- Job: hold one half of a three-pole motor connector inside a drone's arm coupling, so that plugging in the arm also connects the motor.
- Datum: centre of the seat's shoulder.
- Seat: 29 mm bore. The shoulder opens to 26.5 mm on one side of the coupling and 25.7 mm on the other; the same holder serves both.
- Slot for turning it the right way: 3.08 mm wide at its narrowest, floor no nearer than radius 16 mm.
- A snap ring, 27 mm inside, closes on the holder 1.2 mm above the shoulder.
- Connector body: a rounded triangle, 3.6 mm round three poles on a 3.5 mm radius, 8 mm long on one half and 16 mm on the other. It is glued in; its leads leave through the shoulder.
- The two halves must find each other despite small errors of position.
- Plugging force: about 30 N, estimated.
- Volume: 3,600 a year.

3,600 identical pieces with a shaped pocket justify a plain two-part mould. PC is tough and insulates.

The disc is 28.6 mm across, so it floats 0.2 mm all round in its seat and the two connector halves can centre on each other. It is 1.2 mm thick, to lie under the snap ring. A round-ended lug, 2.8 mm wide, reaches radius 15.7 mm and sets the angle in the slot.

The connector stands in a cup 3.5 mm high with 0.05 mm of play. It rests on a 1 mm ledge, which takes the push of plugging in; the window inside the ledge passes the leads. Cup and pocket have 0.5° of draft and open to the same side, so the tool needs no slides.

The gate lies on a flat cut 0.6 mm into the rim, opposite the lug. Its vestige then stays clear of the bore and can't stop the float.

The model, in build123d:

```python
"""Connector holder."""

import functools
from collections import namedtuple
from math import cos, radians, sin
from build123d import *

DRAFT = 0.5
HOLDER_SEAT_D, HOLDER_FLOAT, HOLDER_T, CUP_H, CUP_PLAY, CUP_LEDGE = 29, 0.2, 1.2, 3.5, 0.05, 1
LUG_D = 2.8
GATE_FLAT = 0.6  # on the holder's rim, so that the gate's vestige stays clear of the seat
Plug = namedtuple("Plug", "pole_r pole_d body_r nose_r body_l nose_l cup_l")
MT60 = Plug(3.5, 3.5, 3.6, 2.7, 8, 8, 3)


def poles(plug):
    return [(plug.pole_r * cos(radians(120 * k)), plug.pole_r * sin(radians(120 * k))) for k in range(3)]


def trefoil(plug, r):
    """The rounded triangle of a connector, r round its three poles."""
    with BuildSketch(mode=Mode.PRIVATE) as outline:
        Polygon(*poles(plug), align=None)
        offset(amount=r)
    return outline.sketch


@functools.cache
def make_holder():
    """A disc with its lug toward +x, and a cup in which the plug stands on a ledge."""
    cup, pocket, window = (trefoil(MT60, MT60.body_r + more).rotate(Axis.Z, -90) for more in (CUP_PLAY + HOLDER_T, CUP_PLAY, -CUP_LEDGE))
    r = HOLDER_SEAT_D / 2 - HOLDER_FLOAT
    with BuildPart() as holder:
        with BuildSketch():
            Circle(r)
            with Locations((r - LUG_D / 2, 0)):
                SlotCenterToCenter(LUG_D, LUG_D)
            with Locations((GATE_FLAT - r, 0)):
                Rectangle(r, r, align=(Align.MAX, Align.CENTER), mode=Mode.SUBTRACT)
            add(window, mode=Mode.SUBTRACT)
        extrude(amount=HOLDER_T)
        for outline, taper, mode in ((cup, DRAFT, Mode.ADD), (pocket, -DRAFT, Mode.SUBTRACT)):
            with BuildSketch(Plane.XY.offset(HOLDER_T)):
                add(outline)
            extrude(amount=CUP_H, dir=(0, 0, 1), taper=taper, mode=mode)
    return holder.part


result = make_holder()
```
